A drone's motor pod needs a lid underneath that holds the speed controller and its heat sink and lets in cooling air, which a fan above draws upward. Measured from the joint plane and the rotor's axis, the pod's rim is a circle 57.7 mm across; on the arm's side the arm's socket, which ends 25.8 mm from the axis, hangs 4.8 mm below the joint, so the lid needs a flat there, 24.5 mm from the axis; four 3 mm thread-forming screws come down on a 27.5 mm radius, at 45° to the arm, and reach 6 mm below the joint, where the controller's underside also lies. The sink, 26 mm along the arm by 31 mm and 4.7 mm high with its fins down, must stand with its foot 5.5 mm below the joint to squeeze its thermal pad, and a status light 22.5 mm outboard and 4 mm to the side must be seen from below; make 40,000 a year.

Air and clamping height settle this lid. It is a dish 7 mm deep with a 1.5 mm floor, which puts the sink's foot exactly 5.5 mm below the joint. A low fence places the sink, and a 22 x 27 mm window beneath leaves the fins open while a 2 mm border carries their ends.

Twenty-four slots, 2 mm wide and 3 mm high, are cut down from the rim in three groups, so air also crosses the controller. Because they are open at the rim, the mould's core forms them without slides.

PA6-GF30 takes thread-forming screws well. Four posts with 2.4 mm pilots give them 6 mm of thread. Three ribs rise to the joint plane and support the controller's edge. A 4 mm hole shows the light. The walls have 2° of draft and draw straight off the core. The four posts stand partly outside the dish, where they narrow toward the floor to leave the cavity. The same taper inside the dish would leave an undercut of 0.08 mm on their sides, so there they taper the other way by 1°, from 6.7 mm across at the joint to 6.9 mm at the floor.

The model, in build123d:

```python
"""Pod cover. z = 0 lies 8 mm above the joint plane, z points up to the rotor, and x points outboard from the rotor's axis."""

import math
from build123d import *

DRAFT = 1
PILOT_3 = 2.4
POD_R = 29
POD_LO = -8
POD_FLAT = -24.5
POST_R = 27.5
POST_D = 7
RIB_T = 1.6
RIB_R = 24
RIB_PITCH = 111
COVER_LO, COVER_WALL, VENT_W, VENT_H, VENT_PITCH = -15, 1.5, 2, 3, 7
SINK_L = 26
SINK_W = 31
LIGHT_AT = (22.5, 4)
HIGH = (Align.CENTER, Align.CENTER, Align.MAX)


def lean(height, angle=DRAFT):
    return abs(height) * math.tan(math.radians(angle))


def drafted(sketch, start, end, angle=DRAFT):
    """A prism of a flat sketch from z = start to z = end, which narrows by the draft angle."""
    prisms = [Solid.extrude(face, (0, 0, abs(end - start))) for face in sketch.faces()]
    prisms = [p.draft([f for f in p.faces() if abs(f.normal_at().Z) < 0.5], Plane.XY, angle) for p in prisms]
    return Part([(p if end > start else p.mirror(Plane.XY)).translate((0, 0, start)) for p in prisms])


def post_places():
    return PolarLocations(POST_R, 4, 45)


def pod_disc(radius, flat):
    """A circle, flattened toward the arm."""
    with BuildSketch(mode=Mode.PRIVATE) as disc:
        Circle(radius)
        with Locations((flat, 0)):
            Rectangle(radius, 2 * radius, align=(Align.MAX, Align.CENTER), mode=Mode.SUBTRACT)
    return disc.sketch


def board_ribs():
    """Three ribs in the pod and three in its cover hold the speed controller between them."""
    with BuildSketch(mode=Mode.PRIVATE) as ribs:
        with PolarLocations(RIB_R, 3, -RIB_PITCH, 3 * RIB_PITCH):
            Rectangle(POD_R - RIB_R - 1, RIB_T, align=(Align.MIN, Align.CENTER))
    return ribs.sketch


def pod_vents():
    with BuildSketch(mode=Mode.PRIVATE) as vents:
        with PolarLocations(0, 3, -90, 270), PolarLocations(POD_R - 1, 8, -3.5 * VENT_PITCH, 8 * VENT_PITCH):
            Rectangle(4, VENT_W)
    return vents.sketch


depth, floor = POD_LO - COVER_LO, COVER_LO + COVER_WALL
with BuildPart() as cover:
    add(drafted(pod_disc(POD_R - lean(POD_LO), POD_FLAT), POD_LO, COVER_LO, 2 * DRAFT))
    fillet(cover.edges().group_by(Axis.Z)[0], 1.5)
    with Locations((0, 0, POD_LO)), post_places():  # outside the dish the posts narrow toward the floor, and leave the cavity
        Cone(POST_D / 2 - 2 * lean(depth), POST_D / 2 - lean(POD_LO), depth, align=HIGH)
    with BuildPart(mode=Mode.SUBTRACT):  # inside the dish they widen toward the floor, and draw off the core
        add(drafted(pod_disc(POD_R - lean(POD_LO) - COVER_WALL, POD_FLAT + COVER_WALL), POD_LO, floor, 2 * DRAFT))
        with Locations((0, 0, POD_LO)), post_places():
            Cone(POST_D / 2 - lean(POD_LO) + lean(depth), POST_D / 2 - lean(POD_LO), depth, align=HIGH, mode=Mode.SUBTRACT)
    add(drafted(pod_vents(), POD_LO, POD_LO - VENT_H, 3 * DRAFT), mode=Mode.SUBTRACT)
    add(drafted(board_ribs(), floor, POD_LO))
    with BuildSketch(Plane.XY.offset(floor)):  # fence round the heat sink
        Rectangle(SINK_L + 2.8, SINK_W + 2.8)
        Rectangle(SINK_L + 0.4, SINK_W + 0.4, mode=Mode.SUBTRACT)
    extrude(amount=1.2)
    with BuildSketch(Plane.XY.offset(COVER_LO)):
        RectangleRounded(SINK_L - 4, SINK_W - 4, 2)
        with Locations(LIGHT_AT):
            Circle(2)
    extrude(amount=COVER_WALL, mode=Mode.SUBTRACT)
    with post_places():
        Hole(PILOT_3 / 2, -2 * COVER_LO)

result = cover.part
```
